This cross bar holds the two front wheels of a wooden toy truck. Take the middle of the axle line as datum.

At each end, 48 mm out, a steel sleeve with a 12 mm flange stands on the bar. A 4.5 mm wood screw on the axle line clamps it and goes 31 mm into the bar. Above, a flat pad lies 9 mm over the axle; two 4 mm countersunk screws pass up through bar and pad at 12 mm either side of the middle.

On display, the truck stands over a domed 8 mm peg whose tip ends 2 mm below the axle, at the middle. The peg must keep the truck from rolling, be easy to find by hand, and let go within a 10 mm lift.

Worst load: 63 N up on the outer edge of one wheel, 17 mm outside the bar's end. The truck lives indoors and is made 250 times a year.

The axle screws decide the material: they need wood that holds a thread in its end. Plywood would let them strip between the plies, so the bar is beech with its grain lengthwise, 96 x 20 x 18 mm. The axle runs at mid-height, which leaves 3 mm of wood above and below the 12 mm flange.

63 N at 17 mm makes 1.07 Nm. Over the flange's 6 mm radius that pulls the screw with about 180 N, spread over 30 mm of thread. The pilots are 3.2 mm wide and 32 mm deep.

The peg's socket is 10 mm wide and 9 mm deep, and opens to 15 mm at its mouth to guide the peg in. The peg enters by 7 mm, so a 7 mm lift frees it.

The two body screws pass between socket and pilots in 4.5 mm holes, with 1.75 mm of wood left towards each pilot. The bar is cross-cut from planed strip with 1.5 mm rounded edges, drilled in a jig and painted.

The model, in OpenSCAD:

```openscad
// Front beam, lying along y. The origin is the middle of its underside, 9 mm below the axle line.

$fn = 96;

EASE = 1.5;  // radius of the eased edges; the others are broken by sanding and drawn sharp
BASE_T = 18;
// funnels under the beams, which find the pegs and rock on them
SOCKET_D = 10;
SOCKET_MOUTH = 15;
SOCKET_DEPTH = 9;
WHEEL_D = 62;
AXLE_Z = BASE_T + WHEEL_D / 2;
AXLE_PILOT_D = 3.2;
AXLE_PILOT_DEPTH = 32;  // 1 mm deeper than the axle screws go
FRONT_BEAM_L = 96;
FRONT_BEAM_W = 20;
BEAM_DROP = 9;  // drop: axle to underside
BEAM_Z = AXLE_Z - BEAM_DROP;
BOLSTER_T = 6;
SCREW_HEAD = 8;
CLEAR_D = 4.5;
FRONT_BEAM_SCREWS = [[0, -12], [0, 12]];
CHASSIS_Z = 64;
REAR_BEAM_H = CHASSIS_Z - BEAM_Z;
FRONT_BEAM_H = REAR_BEAM_H - BOLSTER_T;

length = FRONT_BEAM_L;
width = FRONT_BEAM_W;
height = FRONT_BEAM_H;
screws = FRONT_BEAM_SCREWS;

eps = 0.01;

module bar() {
    rotate([90, 0, 0])
        linear_extrude(length, center = true)
            translate([0, height / 2])
                offset(r = EASE)
                    offset(delta = -EASE)
                        square([width, height], center = true);
}

// Hole going up from z = 0, with a 90 degree countersink at its mouth
module csk_hole(d, mouth, depth) {
    translate([0, 0, -eps]) {
        cylinder(h = depth + eps, d = d);
        cylinder(h = mouth / 2 + eps, r1 = mouth / 2 + eps, r2 = 0);
    }
}

difference() {
    bar();

    for (side = [1, -1])
        translate([0, side * (length / 2 + eps), BEAM_DROP])
            rotate([side * 90, 0, 0])
                cylinder(h = AXLE_PILOT_DEPTH + eps, d = AXLE_PILOT_D);

    csk_hole(SOCKET_D, SOCKET_MOUTH, SOCKET_DEPTH);

    for (p = screws)
        translate(p)
            csk_hole(CLEAR_D, SCREW_HEAD, height + eps);
}
```
